A laminator's feeding table is a long folded sheet fixed between two side plates. This part closes each end of the sheet and fastens it to the plate. Take the table's front top edge as datum, measuring back and down.

- Sheet: 1.5 mm steel with 3 mm inside bend radius. The top is level, the front apron is 121 mm high, and a 20 mm flange turns back along the bottom. The sheet stops 1 mm short of the side plate.
- Side plate: 8 mm thick, with 6.6 mm holes 25 mm back, at 22 and 72 mm down. M6 x 16 screws enter from outside, and nobody can hold a nut inside.
- A cross tie under the table fills the space from 57.5 to 82.5 mm back.
- Load: its share of a 20 kg board.
- The finished table is powder coated.
- 4,800 a year.

With no access behind, the threads must be captive. Two M6 clinch nuts are pressed into 8.7 mm holes, which match the side plate's pattern. They go in before the part is welded into the table.

The part is a laser-cut rectangle of S235, 4 mm thick. It fits inside the fold: 117.6 mm high, with 0.2 mm for the weld at top and bottom, and 4 mm corners that clear the sheet's 3 mm bends.

It is 50 mm wide from the apron's inner face, so it ends 51.5 mm back and misses the cross tie by 6 mm. It is welded in standing 1 mm beyond the sheet's end. The screws then pull this flat plate against the side plate, and the sheet's cut edge touches nothing.

The model, in CadQuery:

```python
"""Table end."""

import cadquery as cq

body_z = 707
lower_z = 768
roller_d = 130
sheet_t = 1.5
sheet_bend = 3
table_drop = 5  # the tables lie level and just under the nip, so that a board slides straight in and out
table_z = lower_z + roller_d / 2 - table_drop
table_h = table_z - body_z
end_w, end_t, end_holes = 50, 4, [(25, -22), (25, -72)]  # from the table's front edge
clinch_d = 8.7  # shank of an M6 clinch nut
weld_gap = 0.2

end = (
    cq.Workplane("YZ")
    .moveTo(sheet_t + end_w / 2, -table_h / 2)
    .rect(end_w, table_h - 2 * (sheet_t + weld_gap))
    .extrude(end_t / 2, both=True)
    .edges("|X")
    .fillet(sheet_bend + 1)
)
holes = cq.Workplane("YZ").pushPoints(end_holes).circle(clinch_d / 2).extrude(end_t, both=True)

result = end.cut(holes)
```
